The bottom of a wafer machine has to let its clean air out while keeping the inside 2.5 to 7.5 Pa over the room. The flow is 1,000 m³/h. Most of it comes down ahead of the electrics bay; a small share cools the bay.

Datum: x forward from the frame's rear face, y from the middle. The floor lies against the underside, at 55 mm above ground, of three cross rails: x 0 to 40, 380 to 420 and 948 to 988. The bay lies between the first two. End posts and foot rails begin at y ±748. Earth studs stand on the floor at (208, −620), (258, −620), (78, −95) and (78, 673). A pressure tap snaps into a 12 mm hole at (358, 722).

It carries no load but its own weight and a dropped tool. 40 a year.

Slot area sets the pressure. I cut 106 slots of 150 × 10 mm, 0.158 m² in all. The air passes at 1.76 m/s, or about 2.9 m/s where the jets contract, and 0.6 × 2.9² gives 5 Pa, the middle of the range.

Ninety-six slots lie in three columns ahead of the bay and ten under it, which keeps the bay's share small. They run from rail toward rail, so 34 mm strips stay unbroken across the widest span. No slot lies under a rail or a stud.

The piece is one flat sheet of 1.5 mm DC01, 980 × 1,492 mm, cut by laser. It needs no folds because it is welded to all three rails. It stops 4 mm inside the frame's front and rear faces and 2 mm short of the end posts. The 12 mm tap hole is cut in the same pass. Powder coating comes after welding, together with the frame.

The part in build123d (millimetres):

```python
"""Floor. The downflow leaves through its slots: 1,000 m3/h through 0.16 m2 keep the chamber about 5 Pa over the room.

Here x = 0 lies 658 ahead of the frame's rear face; y = 0 is the middle, and z = 0 the ground.
"""

from build123d import *

TUBE = 40
END = 788  # the frame's end faces
LONG_Y = (-END + TUBE, END - TUBE)
REAR_X = (-658, -618)
FRONT_X = (290, 330)
REAR = REAR_X[0]
BASE_Z = (55, 95)
SHEET = 1.5
ADD, CUT = Mode.ADD, Mode.SUBTRACT
FROM_TOP = (Align.CENTER, Align.CENTER, Align.MAX)
WAYS = {"+X": (1, 0, 0), "-X": (-1, 0, 0), "+Y": (0, 1, 0), "-Y": (0, -1, 0), "+Z": (0, 0, 1), "-Z": (0, 0, -1)}


def mid(span):
    return (span[0] + span[1]) / 2


def size(span):
    return span[1] - span[0]


def about(middle, length):
    return middle - length / 2, middle + length / 2


def grown(span, by):
    return span[0] - by, span[1] + by


def grid(us, vs):
    return [(u, v) for u in us for v in vs]


def row(middle, pitch, count):
    return [middle + pitch * (k - (count - 1) / 2) for k in range(count)]


def across(axis, level):
    """The sketch plane square to an axis. Its two coordinates are y, z for X; x, z for Y; x, y for Z."""
    return {"X": Plane.YZ.offset(level), "Y": Plane.XZ.offset(-level), "Z": Plane.XY.offset(level)}[axis]


def seat(point, way="+Z", along=None):
    """A place whose z points the given way, and whose x lies along the other."""
    return Plane(point, WAYS[along or ("+Y" if way[1] == "X" else "+X")], WAYS[way]).location


def push(sketch, axis, span, mode=ADD):
    """Extrudes a flat sketch along an axis, over the span."""
    extrude(across(axis, span[0]) * sketch, amount=size(span), dir=WAYS["+" + axis], mode=mode)


def slab(axis, span, us, vs, corner=0, mode=ADD, at=((0, 0),)):
    """A rectangle with round corners, or a pattern of them, extruded along the axis."""
    with BuildSketch(mode=Mode.PRIVATE) as sketch:
        with Locations(*[(mid(us) + u, mid(vs) + v) for u, v in at]):
            RectangleRounded(size(us), size(vs), corner) if corner else Rectangle(size(us), size(vs))
    push(sketch.sketch, axis, span, mode)


ROOM_TAP_SEAT = seat((-300, 722, BASE_Z[0] - SHEET), "-Z")


def pin_holes(seats, d, deep):
    with Locations(*seats):
        Cylinder(d / 2, deep, align=FROM_TOP, mode=CUT)


level = (BASE_Z[0] - SHEET, BASE_Z[0])
with BuildPart() as piece:
    slab("Z", level, (REAR + 4, FRONT_X[1] - 4), grown(LONG_Y, -2), 2)
    slab("Z", level, about(0, 150), about(0, 10), 4, CUT, grid(row(25, 168, 3), row(0, 44, 32)))
    slab("Z", level, about(-450, 150), about(0, 10), 4, CUT, grid([0], row(0, 120, 10)))
    pin_holes([ROOM_TAP_SEAT], 12, SHEET)

result = piece.part
```
